- A clear window that takes the splashes and scratches in front of a sealed telescope. It must not change the image.
- The user takes it out with bare fingers, washes it and pushes it back; worn ones are replaced.
- Datum: the front edge of the metal cell.
- Cell opening 16.4 mm, with a flat seat 2.5 behind the datum around a 15.4 mm hole.
- A silicone ring, 1 mm thick, sits in a groove with a 17.8 mm floor, centred 1.55 behind the datum. It should grip the window's rim with 20 % squeeze.
- Nothing may stand out past the datum.
- Disinfectant, drops on the floor.
- 8,000 a year, plus spares.

A window with two flat, parallel faces leaves each ray's direction unchanged, so it can come out without visibly shifting the focus. I mould it in polycarbonate, which survives being dropped, in a polished tool.

The ring sets the diameter: 17.8 less twice 0.8 mm gives 16.2 mm, and that also drops into the 16.4 mm opening. At 1.2 mm thick the window reaches from its seat to 1.3 mm behind the cell's edge. The ring therefore bears on its rim, and the front face is set back from knocks. An even thickness helps the moulding stay flat.

One side is cut by a flat, 7.1 mm from the centre. The gate goes there, about 1 mm inside the rim, so its stub never meets the ring. The same flat leaves a gap for a fingernail.

The rear edge has a chamfer of 0.2 mm to open the ring on the way in; the front edge has 0.1 mm.

CAD program (CadQuery, mm):

```python
"""Protective lens. z = 0 is its front face, 1.3 behind the front edge of the cell; z runs toward the seat."""

import cadquery as cq

BEVEL = 0.1
GUARD_D = 16.2
GUARD_T = 1.2
GUARD_FLAT = 7.1


lens = (
    cq.Workplane("XY")
    .circle(GUARD_D / 2)
    .extrude(GUARD_T)
    .faces("<Z").edges().chamfer(BEVEL)
    .faces(">Z").edges().chamfer(2 * BEVEL)
)

flat = (
    cq.Workplane("XZ")
    .workplane(offset=GUARD_FLAT)
    .rect(GUARD_D, 4 * GUARD_T)
    .extrude(GUARD_D)
)

result = lens.cut(flat)
```
